Design the body of a vacuum gripper bar, 500 a year. Datum: x from mid-width, y from the back face, z from the inlet end.

- End plates, 60 × 45 mm, sit 440 mm apart. At each, M4 screws enter 9.2 mm at (±25, 10) and (±25, 38), and 3 mm dowels 8 mm at (±26.5, 15.5).
- Eleven G1/4 nipples, with 8 mm studs and 13 × 1.5 O-rings, enter the face at y 45, every 42 mm from z 10. Each pulls 39 N.
- Two ejector units, 19.9 mm across, slide in at (±13, 20). Their 118° noses, 19.5 to 17.6 mm, end at z 128.4 and push with 47 N. Silencers of 16 × 70 mm follow.
- Vacuum runs from the nipples to the inlet end. Exhaust leaves at the back, outside z 95 to 345, where an adapter sits.
- M6 slot-8 nuts slide along the back's centre line, DIN 562 M6 nuts along both sides.

Nearly everything here runs lengthwise, so I extrude the body in 6063-T6 and machine only ends, holes and exhaust slots. The section has five hollows: the vacuum chamber, two ejector bores and two voids that save weight. The slots for both kinds of nut come with it.

The cup face is 2.5 mm thick, too thin for G1/4. A ridge makes it 7 mm along the middle. Under a 1.2 mm counterbore for the O-ring, 5.8 mm of thread remains.

The bores are extruded at 18 mm, which clears the silencers. From the inlet end they are drilled and reamed to 20 mm for 127 mm. The drill's point leaves a 118° shoulder that matches the unit's nose. It bears from 18 to 19.5 mm diameter, 44 mm², so 47 N gives about 1 MPa.

The screw bosses are solid in the profile and tapped 12 mm deep. Two exhaust slots, 8 × 32 mm, open the bores to the back at z 394 to 426.

The part in build123d (millimetres):

```python
"""Body."""

import math
from build123d import *

WIDTH, HEIGHT, LENGTH = 60, 45, 480
PLATE_T = 20
BODY_L = LENGTH - 2 * PLATE_T
CORNER_R = 0.6
CUPS, CUP_PITCH = 11, 42
LEAD_IN, MOUTH_CHAMFER = 0.5, 0.3
G14_D = 13.16
M4_D = 4
M4_CORE = 3.3
POINT_ANGLE = 118  # twist drills
WALL = 1.8
FACE_WALL = 2.5
RIDGE_T, RIDGE_W, RIDGE_ROOT = 7, 17, 18  # the ridge under the cup face that takes the nipples
BORE_D, BORE_X, BORE_Y = 18, 13, 20  # ejector bores as extruded
REAMED_D, DRILLED_D, REAM_SHORT = 20, 19.8, 0.5  # H7 from the inlet end; the drill runs on past the reamer, and its point leaves the shoulder for the holder
CHAMBER_WALL = 1.5  # between a reamed bore and the chamber
CHAMBER_W, CHAMBER_FLOOR = 40, 28.5  # vacuum chamber
WING_W, WING_TOP = 46, 32.5  # its widest part, under the upper screws
VOID_R = 0.8
SIDE_SLOT_Y, SIDE_SLOT_W = 26, 8
SIDE_LIP, SIDE_ROOM_W, SIDE_DEEP = 1.6, 11, 5.1  # takes square nuts DIN 562 M6, 10 x 3.2
FLUTES, FLUTE_Y, FLUTE_PITCH, FLUTE_R = 3, 39, 2, 0.6
BACK_SLOT_W, BACK_LIP, BACK_ROOM_W, BACK_DEEP, BACK_BEVEL = 8.2, 4.5, 14.2, 12.2, 3.5  # slot 8 of the 40 mm profile series
SLOT_R = 0.4
SCREW_X, SCREW_LOW, SCREW_HIGH = 25, 10, 38
SCREW_BOSS_R = 4  # solid as extruded
SCREW_TAPPED = 12
SCREW_DRILLED = 15
DOWEL_X = 26.5
DOWEL_Y = 15.5
DOWEL_OUT = 8  # the dowels guide the inlet plate 3 mm before the nozzles meet their seats
DOWEL_SLIP_D, DOWEL_DEEP = 3.2, DOWEL_OUT + 1  # in the body
VENT_X, VENT_W, VENT_L, VENT_END, VENT_DEEP = 14.5, 8, 32, 30, 13.5  # exhaust slots in the back face
SEAL_SEAT_D, SEAL_SEAT_DEEP = 16.8, 1.2  # for the O-ring 13 x 1.5 under each nipple
PASSAGE_DEEP = 4
EJECTOR_L = 112
HOLDER_L = 38
SOCKET_L = 18
NOSE_END_D = 17.6
END_PLAY = 0.4  # between the cartridge's collar and the inlet plate
CUP_Z = [BODY_L / 2 + (k - (CUPS - 1) / 2) * CUP_PITCH for k in range(CUPS)]
SCREWS = [(side * SCREW_X, y) for y in (SCREW_LOW, SCREW_HIGH) for side in (-1, 1)]
DOWELS = [(side * DOWEL_X, DOWEL_Y) for side in (-1, 1)]
BORES = [(side * BORE_X, BORE_Y) for side in (-1, 1)]
EJECTOR_Z = END_PLAY - PASSAGE_DEEP
HOLDER_Z = EJECTOR_L - SOCKET_L  # along the cartridge


def taper(d_large, d_small, angle):
    """Length of a cone of that included angle between two diameters."""
    return (d_large - d_small) / 2 / math.tan(math.radians(angle / 2))


SHOULDER_Z = EJECTOR_Z + HOLDER_Z + HOLDER_L - taper(DRILLED_D, NOSE_END_D, POINT_ANGLE)


def outline(points):
    """A closed sketch through (x, y), or (x, y, radius) where the corner is rounded."""
    with BuildSketch() as sketch:
        with BuildLine():
            Polyline(*[p[:2] for p in points], close=True)
        make_face()
        for x, y, radius in (p for p in points if len(p) == 3):
            fillet(sketch.vertices().sort_by_distance((x, y, 0))[0], radius)
    return sketch.sketch


def turned(points):
    """The solid of revolution about z of a half section, given as (diameter, z) or (diameter, z, radius)."""
    section = outline([(p[0] / 2, *p[1:]) for p in points])
    with BuildPart() as solid:
        with BuildSketch(Plane.XZ):
            add(section)
        revolve(axis=Axis.Z)
    return solid.part


def blind_hole(d, deep, drill_d, drilled):
    """A tapped or reamed hole from z = 0 down, with a chamfered mouth, and the drilled hole and its point beyond."""
    beyond = [(drill_d, -drilled)] if drilled > deep else []
    return turned([(0, 0), (d + 2 * MOUTH_CHAMFER, 0), (d, -MOUTH_CHAMFER), (d, -deep), (drill_d, -deep), *beyond, (0, -drilled - taper(drill_d, 0, POINT_ANGLE))])


def body_section():
    back, room, side, floor = BACK_SLOT_W / 2, BACK_ROOM_W / 2, WIDTH / 2, WIDTH / 2 - SIDE_DEEP
    lip, opening, inside = side - SIDE_LIP, SIDE_SLOT_W / 2, SIDE_ROOM_W / 2
    half = [(back, 0, SLOT_R), (side, 0, CORNER_R),
            (side, SIDE_SLOT_Y - opening, SLOT_R), (lip, SIDE_SLOT_Y - opening, SLOT_R), (lip, SIDE_SLOT_Y - inside, SLOT_R), (floor, SIDE_SLOT_Y - inside, SLOT_R),
            (floor, SIDE_SLOT_Y + inside, SLOT_R), (lip, SIDE_SLOT_Y + inside, SLOT_R), (lip, SIDE_SLOT_Y + opening, SLOT_R), (side, SIDE_SLOT_Y + opening, SLOT_R),
            (side, HEIGHT, CORNER_R)]
    slot = [(room - BACK_BEVEL, BACK_DEEP, SLOT_R), (room, BACK_DEEP - BACK_BEVEL, SLOT_R), (room, BACK_LIP, SLOT_R), (back, BACK_LIP, SLOT_R)]
    skin = outline(slot + half + [(-x, y, r) for x, y, r in reversed(slot + half)])
    roof = HEIGHT - FACE_WALL
    ridge = outline([(-RIDGE_ROOT / 2, roof), (-RIDGE_W / 2, HEIGHT - RIDGE_T), (RIDGE_W / 2, HEIGHT - RIDGE_T), (RIDGE_ROOT / 2, roof)])
    low = (Align.CENTER, Align.MIN)
    with BuildSketch() as chamber:
        with Locations((0, CHAMBER_FLOOR)):
            Rectangle(CHAMBER_W, roof - CHAMBER_FLOOR, align=low)
            Rectangle(WING_W, WING_TOP - CHAMBER_FLOOR, align=low)
        with Locations((0, BACK_DEEP + WALL)):
            Rectangle(2 * BORE_X, CHAMBER_FLOOR - BACK_DEEP, align=low)
        with Locations(*BORES):
            Circle(REAMED_D / 2 + CHAMBER_WALL, mode=Mode.SUBTRACT)
        add(ridge, mode=Mode.SUBTRACT)
        fillet(chamber.vertices(), VOID_R)
    with BuildSketch() as void:
        with Locations((room + WALL, WALL)):
            Rectangle(side - room - 2 * WALL, SCREW_LOW - WALL, align=Align.MIN)
        with Locations(BORES[1]):
            Circle(REAMED_D / 2 + WALL, mode=Mode.SUBTRACT)
        with Locations((SCREW_X + SCREW_BOSS_R, SCREW_LOW)):
            SlotCenterToCenter(2 * SCREW_BOSS_R, 2 * SCREW_BOSS_R, mode=Mode.SUBTRACT)
        fillet([v for v in void.vertices() if abs(v.X - SCREW_X) > 0.1], VOID_R)
    with BuildSketch() as section:
        add(skin)
        with Locations((0, FLUTE_Y)), GridLocations(WIDTH, FLUTE_PITCH, 2, FLUTES):
            Circle(FLUTE_R, mode=Mode.SUBTRACT)
        add([chamber.sketch, void.sketch, void.sketch.mirror(Plane.YZ)], mode=Mode.SUBTRACT)
        with Locations(*BORES):
            Circle(BORE_D / 2, mode=Mode.SUBTRACT)
    return section.sketch


section = body_section()
dowel_hole = turned([(0, 0), (DOWEL_SLIP_D + 2 * MOUTH_CHAMFER, 0), (DOWEL_SLIP_D, -MOUTH_CHAMFER), (DOWEL_SLIP_D, -DOWEL_DEEP),
                     (0, -DOWEL_DEEP - taper(DOWEL_SLIP_D, 0, POINT_ANGLE))])
screw_hole = blind_hole(M4_D, SCREW_TAPPED, M4_CORE, SCREW_DRILLED)
ejector_bore = turned([(0, 0), (REAMED_D + 2 * LEAD_IN, 0), (REAMED_D, LEAD_IN), (REAMED_D, SHOULDER_Z - REAM_SHORT), (DRILLED_D, SHOULDER_Z - REAM_SHORT),
                       (DRILLED_D, SHOULDER_Z), (0, SHOULDER_Z + taper(DRILLED_D, 0, POINT_ANGLE))])
cup_face, back_face = Plane((0, HEIGHT, 0), x_dir=(-1, 0, 0), z_dir=(0, 1, 0)), Plane.XZ
ends = [Plane((0, 0, 0), x_dir=(-1, 0, 0), z_dir=(0, 0, -1)), Plane.XY.offset(BODY_L)]
with BuildPart() as body:
    extrude(section, amount=BODY_L)
    with Locations(cup_face), Locations(*[(0, z) for z in CUP_Z]):
        CounterBoreHole(G14_D / 2, SEAL_SEAT_D / 2, SEAL_SEAT_DEEP, depth=RIDGE_T + 1)
    with Locations(*ends):
        with Locations(*SCREWS):
            add(screw_hole, mode=Mode.SUBTRACT)
        with Locations(*DOWELS):
            add(dowel_hole, mode=Mode.SUBTRACT)
    with Locations(*BORES):
        add(ejector_bore, mode=Mode.SUBTRACT)
    with BuildSketch(back_face):
        with Locations((0, BODY_L - VENT_END)), GridLocations(2 * VENT_X, 0, 2, 1):
            SlotOverall(VENT_L, VENT_W, rotation=90)
    extrude(amount=-VENT_DEEP, mode=Mode.SUBTRACT)
    chamfer([edge for face in body.faces().filter_by(back_face).group_by(Axis.Y)[0] for rim in face.inner_wires() for edge in rim.edges()], MOUTH_CHAMFER)

result = body.part
```
